A cat toy tows feathers on a cord, and this clip joins the cord to a post on the toy's crown.

The post's stem is 6.3 mm across, with 10.4 free between the shell and a 9.6 ball on its tip. The post dips by 1.3 when pressed. The clip must swing all the way round, rock a little, and let its tail rest on the shell without scratching it.

The cord is soft braided cotton, 4 across, with a stiffened tip for threading. After threading, a stop bead is crimped on its end: 6.4 across and 8.4 high.

Teaser and clip weigh 3 g at most, but a cat may tug with up to 50 N. Owners replace a chewed teaser without tools. One for each of 200,000 toys a year.

Changing it by hand and lying on a glossy shell both call for something soft: TPE of 80 Shore A.

In front is a strap with an opening 6.8 mm wide, loose on the 6.3 stem but too narrow for the 9.6 ball unless it is stretched. It is 5.7 high, which leaves 4.7 of the stem for rocking and for the post's travel. The opening runs back far enough to hold the bead behind the stem.

Behind it a barrel, 9.0 long, takes the cord. Its 3.8 bore pinches the cord lightly, the bead takes the pull, and a funnel at the mouth guides the tip in. A slit lets the jaws give.

A 50 N tug puts about 3.6 MPa on the strap's two sides. It will stretch a good deal, and whether the bead pulls through is to be tested. So is an upward tug: a strap that an owner can stretch over the ball by hand may also slip off it under a cat's pull.

The mould parts along the strap's middle; one slide forms bore, funnel and slit.

The part in build123d (millimetres):

```python
"""Teaser clip. Cord-end clip of TPE, Shore A 80, along X: a strap round the post at x = 0, and a slit barrel with a funnel for the cord's
tipped end. A worn teaser is changed whole, by hand: the strap stretches over the ball, or slips off the unscrewed post."""

from functools import cache
from math import radians, sqrt, tan
from build123d import *

DRAFT = 1.0
FIT = 0.1  # gap between mouldings that locate each other
CLIP_R, STRAP_H, STRAP_BORE_R, STRAP_AHEAD = 4.9, 5.7, 3.3, 0.6
BARREL_FROM, BARREL_TO, BARREL_END_R = 10.2, 19.2, 2.7
SLIT_FROM, SLIT_W = 13.0, 0.5  # wide enough for a fin of steel
CORD_D = 4.0
CORD_PINCH, FUNNEL = 0.1, 0.6


def slope(length, angle=DRAFT):
    return abs(length) * tan(radians(angle))


def leg(long_side, other):
    return sqrt(long_side**2 - other**2)


@cache
def clip_jaws(reach):
    """The cord's bore with its funnel, and the slit between the jaws, back to x = reach."""
    bore = CORD_D / 2 - CORD_PINCH
    with BuildPart() as gap:
        with BuildSketch():
            Polygon((BARREL_FROM - 0.5, 0), (reach, 0), (reach, bore + FUNNEL), (BARREL_TO, bore + FUNNEL), (BARREL_TO - 3 * FUNNEL, bore),
                    (BARREL_FROM - 0.5, bore), align=None)
        revolve(axis=Axis.X)
        half = SLIT_W / 2 + slope(reach - SLIT_FROM, 2 * DRAFT)
        with BuildSketch(Plane.XZ):
            Polygon((SLIT_FROM, -SLIT_W / 2), (reach, -half), (reach, half), (SLIT_FROM, SLIT_W / 2), align=None)
        extrude(amount=CLIP_R + 1, both=True)
    return gap.part


shoulder = BARREL_TO - leg(CLIP_R, BARREL_END_R)
jaws = clip_jaws(BARREL_TO + 1)
with BuildPart() as clip:
    with BuildSketch():
        with BuildLine():
            nose = RadiusArc((-STRAP_AHEAD - CLIP_R, 0), (-STRAP_AHEAD, CLIP_R), CLIP_R)
            side = Line(nose @ 1, (shoulder, CLIP_R))
            tail = RadiusArc(side @ 1, (BARREL_TO, BARREL_END_R), CLIP_R)
            Polyline(tail @ 1, (BARREL_TO, 0), nose @ 0)
        make_face()
    revolve(axis=Axis.X)
    for way in (1, -1):
        with BuildSketch(Plane.XZ):
            Polygon((-2 * CLIP_R, way * STRAP_H / 2), (BARREL_FROM, way * STRAP_H / 2),
                    (BARREL_FROM + slope(CLIP_R, 2 * DRAFT), way * (STRAP_H / 2 + CLIP_R)),
                    (-2 * CLIP_R, way * (STRAP_H / 2 + CLIP_R)), align=None)
        extrude(amount=2 * CLIP_R, both=True, mode=Mode.SUBTRACT)
        with BuildSketch(Plane.XY.offset(way * STRAP_H / 2)):
            with Locations((-STRAP_AHEAD, 0)):
                Circle(STRAP_BORE_R + FIT)
                Rectangle(BARREL_FROM + STRAP_AHEAD, 2 * (STRAP_BORE_R + FIT), align=(Align.MIN, Align.CENTER))
        extrude(amount=-way * STRAP_H / 2, taper=DRAFT, mode=Mode.SUBTRACT)
    add(jaws, mode=Mode.SUBTRACT)

result = clip.part
```
